What keeps a cloth panel from sliding up the thigh when an elastic band pulls on it? Two straps round the leg; this is the upper one, centred 45 mm below the top of the 86 mm wide panel and attached behind it, with the other strap 67 mm lower. It must close at the front on thighs of 500 to 650 mm, where 130 mm of overlap is needed for the fastener; it pulls 29 N in a normal stoop and 59 N at worst, may press with 15 kPa at most in the normal stoop, and 600 are needed a year.

Pressure sets the width. On the smallest thigh the radius is about 80 mm, so at 29 N a 38 mm strap presses with 29 / (0.080 x 0.038) = 9.5 kPa. A 20 mm strap would reach 18 kPa.

If the strap stretched, the panel would ride further up, so it is tightly woven polyester webbing that doesn't give, 1.5 mm thick.

It is one length of about 790 mm. Starting on the inside of the thigh, it crosses the front, passes flat behind the panel and comes round again over its own beginning. On a 650 mm thigh about 130 mm of overlap is left, and smaller thighs have more. The middle stays unbroken behind the panel, where the load enters. A hot knife cuts and seals both ends.

CAD program (build123d, mm):

```python
"""Upper thigh strap, bent as it is worn.

The origin is in the middle of its inner end, not at the panel's top; there X runs along the strap, Y across it and Z away from the leg.
"""

import math
from functools import cache
from itertools import pairwise
from build123d import *

WEBBING_T = 1.5  # wide webbing
HOOK_T, PILE_T = 1, 1.5  # the two halves of hook-and-loop tape
LIE = 0.05  # room between a strap and what it lies on
EASE_R, EASE_ANGLE = 4, 15  # the bends where a strap steps over an edge
HEM_ANGLE, HEM_LAP = 35, 4  # a hem is rolled to four thicknesses, not folded twice and pressed flat
RING_W, RING_CORNER_R, RING_CORNER_RUN, RING_END_RUN = 38, 35, 6, 8
RING_SUNK, RING_END = 5, -285  # how far the panel flattens a strap; the heading of its outer end
RINGS = {"upper": (45, 79, 16), "lower": (112, 70, 19)}  # below the panel's top, radius, outward from its top's middle
RING_LAP = 190  # degrees of overlap at the front; the upper strap closes on thighs of 450 to 700, but above 650 with less than the 130 mm of overlap it needs


class Fold:
    """A bend of a flat: it starts at the Y axis of line and turns by angle, positive toward the flat's top."""

    def __init__(self, line, angle, radius, before):
        self.line, self.angle, self.radius, self.before = line, angle, radius, before
        self.width = math.radians(abs(angle)) * radius
        self.rise = math.copysign(radius, angle)

    def plane(self, depth):
        """The plane across the flat, so deep into the bend."""
        return Plane(self.line * Pos(depth) * Location(Plane.YZ))

    def carry(self, depth):
        """What takes the flat at that depth to its place."""
        turn = Pos(Z=self.rise) * Rot(Y=-self.angle * depth / self.width) * Pos(-depth, 0, -self.rise)
        return self.before * self.line * turn * self.line.inverse()


class Course:
    """How a flat lies when worn: on frame up to its first fold, then from fold to fold along +X (way 1) or -X (way -1)."""

    def __init__(self, frame, way=1):
        self.frame, self.way, self.folds, self.reach, self.last = frame, way, [], 0, Location()

    def ahead(self, run):
        return Pos(self.way * (self.reach + run)) * Rot(Z=90 - 90 * self.way)

    def bend(self, run, angle, radius, skew=0):
        """Straight on by run, then a bend whose line stands skew to the strap."""
        fold = Fold(self.ahead(run) * Rot(Z=skew), angle, radius, self.last)
        self.folds.append(fold)
        self.reach += run + fold.width / math.cos(math.radians(skew))
        self.last = fold.carry(fold.width)
        return self

    def onto(self, face, radius):
        """Straight on, then the bend that lays the strap on the XY plane of face."""
        goal = Plane((self.frame * self.last * self.ahead(0)).inverse() * face)
        normal = goal.z_dir * math.copysign(1, goal.z_dir.Z)
        angle, skew = math.copysign(math.acos(normal.Z), -normal.X), math.atan(normal.Y / normal.X)
        run = normal.dot(goal.origin) / normal.X - radius * math.tan(abs(angle) / 2) / math.cos(skew)
        return self.bend(run, math.degrees(angle), radius, math.degrees(skew))

    def step(self, start, rise, climb=EASE_ANGLE, radius=EASE_R, skew=0):
        """Two light bends from start on, which set the strap over by rise."""
        slope, angle = math.radians(climb), math.copysign(climb, rise)
        ramp = (abs(rise) - 2 * radius * (1 - math.cos(slope))) / math.sin(slope) / math.cos(math.radians(skew))
        return self.bend(start - self.reach, angle, radius, skew).bend(ramp, -angle, radius, skew)

    def hem(self, start, thickness):
        """The tip turned back from start on. This strap has no hem: its ends are cut and sealed hot."""
        roll, slope = 1.5 * thickness + LIE, math.radians(HEM_ANGLE)
        ramp = (2 * roll * math.cos(slope) - thickness - LIE) / math.sin(slope)
        self.bend(start - self.reach, 180 + HEM_ANGLE, roll).bend(ramp, -HEM_ANGLE, roll)
        self.length = self.reach + HEM_LAP
        return self

    def level_with(self, place):
        """How far along the course its last straight passes that place."""
        return self.way * ((self.frame * self.last).inverse() * place).position.X

    def at(self, along):
        """The frame on the strap's middle line, so far along the course."""
        spot, carry = Pos(self.way * along), Location()
        for fold in self.folds:
            depth = (fold.line.inverse() * spot).position.X
            if depth > 0:
                carry = fold.carry(min(depth, fold.width))
        return self.frame * carry * spot


def threaded(frame, stations, slant=0):
    """The course of a strap round bars that lie along the frame's Y. Stations are (x, z, radius): ends have radius 0, and a bar on top of the strap a positive one."""
    runs, heads = [], []
    for (x0, z0, r0), (x1, z1, r1) in pairwise(stations):
        run = math.sqrt((x1 - x0) ** 2 + (z1 - z0) ** 2 - (r1 - r0) ** 2)
        runs.append(run / math.cos(math.radians(slant)))
        heads.append(math.degrees(math.atan2(z1 - z0, x1 - x0) - math.atan2(r1 - r0, run)))
    course = Course(frame * Pos(stations[0][0], 0, stations[0][1]) * Rot(Y=-heads[0]) * Rot(Z=slant))
    for run, (before, after), (_, _, radius) in zip(runs, pairwise(heads), stations[1:]):
        course.bend(run, (after - before) % math.copysign(360, radius), abs(radius), -slant)
    course.length = course.reach + runs[-1]
    return course


def parted(solids, plane):
    """The solids behind a plane and those ahead of it."""
    bits = [bit for solid in solids for bit in Compound(solid.split(plane, Keep.ALL)).solids()]
    ahead = [plane.to_local_coords(bit.center()).Z > 0 for bit in bits]
    return [b for b, a in zip(bits, ahead) if not a], [b for b, a in zip(bits, ahead) if a]


def bent(solid, fold):
    """What lies within a fold, bent: a revolve where its section is even, else a loft through its sections."""
    box = solid.moved(fold.line.inverse()).bounding_box()
    count = 4 + round(box.size.X / 8)
    depths = [box.min.X + box.size.X * k / count for k in range(count + 1)]
    cuts = [solid.intersect(Face.make_rect(2000, 2000, fold.plane(depth))).faces()[0] for depth in depths]
    if all(abs(cut.area - cuts[0].area) + abs((cut.center() - cuts[0].center()).dot(fold.plane(0).x_dir)) < 1e-4 for cut in cuts):
        axis = Axis.Y.located(fold.before * fold.line * Pos(Z=fold.rise))
        turn = fold.angle * box.size.X / fold.width
        return Solid.revolve(cuts[0].moved(fold.carry(depths[0])), abs(turn), axis.reverse() if turn > 0 else axis)
    return Solid.make_loft([cut.outer_wire().moved(fold.carry(depth)) for cut, depth in zip(cuts, depths)])


def worn(blank, *courses):
    """A flat blank laid along its courses. The result remembers them for the cutting room."""
    base, laid = blank.solids(), []
    for course in courses:
        base, rest = parted(base, course.folds[0].plane(0))
        for fold in course.folds:
            straight, rest = parted(rest, fold.plane(0))
            within, rest = parted(rest, fold.plane(fold.width))
            laid += [bit.moved(fold.before) for bit in straight] + [bent(bit, fold) for bit in within]
        laid += [bit.moved(course.last) for bit in rest]
    first, *others = base + laid
    whole = first.fuse(*others, tol=1e-3) if others else first
    piece = Part(whole.solids())
    piece.blank, piece.courses = blank, courses
    return piece


def strip(start, end, width, thickness, floor=None):
    """A length of webbing along X, on floor or centred on XY."""
    with BuildPart() as webbing:
        with BuildSketch(Plane.XY.offset(-thickness / 2 if floor is None else floor)):
            with Locations(((start + end) / 2, 0)):
                Rectangle(abs(end - start), width)
        extrude(amount=thickness)
    return webbing.part


@cache
def ring_course(level):
    """A thigh strap: from its inner end on the inside of the thigh, round the front, behind the panel, and round again until it laps that end."""
    radius = RINGS[level][1]
    over, centre = radius + WEBBING_T + PILE_T + HOOK_T, RING_SUNK - radius

    def corner(way, size):
        return way * math.sqrt((size - RING_CORNER_R) ** 2 - (centre + RING_CORNER_R) ** 2 + RING_CORNER_RUN ** 2), -RING_CORNER_R, -RING_CORNER_R

    def end(heading, size, run):
        spot = Vector(run, size).rotate(Axis.Z, heading)
        return spot.X, centre + spot.Y, 0

    return threaded(Location(), [end(RING_END + RING_LAP, radius, -RING_END_RUN), (0, centre, -radius), corner(-1, radius), corner(1, over),
                                 (0, centre, -over), end(RING_END, over, RING_END_RUN)])


level = "upper"

course = ring_course(level)

result = worn(strip(0, course.length, RING_W, WEBBING_T), course)
```
